Castors on a cargo robot bolt up under a pad, which joins them to an upright arm 15 mm thick. Four per robot, 1,200 a year; one shape has to serve all four corners, two of them mirror images.

Datum: the castor's swivel axis; x toward the arm's root, y sideways, in mm.
- Castor plate: 115 x 100, four M10 screws at 85 x 76. The screws reach 12 past the plate.
- Arm: lies between y 10 and 25. Its shallow nose rests on the pad's top, from x -57.5 at the front corners but only from x 22 at the rear ones; from x 64 onward it is deeper and passes down beside the pad's edge.
- Load: 2.1 kN up, doubled over steps, with the wheel trailing 25 off the axis in any direction.
- At the two front corners a polyurethane stop on an M8 stud stands on top at x 0, y -36.

The screws settle the thickness: 12 mm uses their full reach and gives M10 eight turns of thread, so no nuts are needed above, where the arm is in the way. Flat S235 is laser cut to 124 x 112, a ledge of 4.5 to 6 mm round the castor plate.

The arm's middle lies 17.5 mm off the castor's axis, and the trailing wheel adds up to 25 mm: 2.1 kN x 42.5 mm = 89 N m of twist, and twice that over steps. A weld along the nose alone would take all of that. So the pad runs on 25 mm past its body as two tails with a 15.4 mm slot between them, which grip the deeper part of the arm from both sides and give the weld more length.

The pad is flat and its holes go through, so turning it over makes the other hand. Threads are cut after welding.

The part in build123d (millimetres):

```python
"""Castor pad."""

import math
from build123d import *

ARM_Y = 240
ARM_T = 15
BUFFER_STUD = (8, 10)
NOSE_BUFFER_Y = 194
CASTOR_Y = 230
CASTOR_HOLES = (85, 76)
PAD_T = 12
PAD_HALF, PAD_TAIL = (62, 56), 25  # the pad's tail is slotted round the arm
ARM_OUT = ARM_Y + ARM_T


def rounded(corners):
    """A face through corners (x, y) or (x, y, radius)."""
    points, ends = [Vector(*c[:2]) for c in corners], []
    for k, corner in enumerate(corners):
        here = points[k]
        a, b = (points[k - 1] - here).normalized(), (points[(k + 1) % len(points)] - here).normalized()
        half, r = math.radians(a.get_angle(b)) / 2, corner[2] if len(corner) > 2 else 0
        ends.append((here + a * (r / math.tan(half)), here + (a + b).normalized() * (r / math.sin(half) - r), here + b * (r / math.tan(half))) if r else (here,))
    arcs = [Edge.make_three_point_arc(*e) for e in ends if len(e) == 3]
    lines = [Edge.make_line(e[-1], f[0]) for e, f in zip(ends, ends[1:] + ends[:1])]
    face = Face(Wire(arcs + lines))
    return face if face.normal_at().Z > 0 else -face


(long, wide), tail = PAD_HALF, PAD_HALF[0] + PAD_TAIL
near, far = ARM_Y - CASTOR_Y - 0.2, ARM_OUT - CASTOR_Y + 0.2
with BuildPart() as pad:
    with BuildSketch():
        add(rounded([(-long, -wide, 12), (long, -wide, 12), (tail, near - 14, 6), (tail, near), (long, near, 1), (long, far, 1), (tail, far), (tail, far + 14, 6), (long, wide, 12), (-long, wide, 12)]))
    extrude(amount=PAD_T / 2, both=True)
    with GridLocations(*CASTOR_HOLES, 2, 2):
        Hole(10 / 2)
    with Locations((0, NOSE_BUFFER_Y - CASTOR_Y)):
        Hole(BUFFER_STUD[0] / 2)

result = pad.part
```
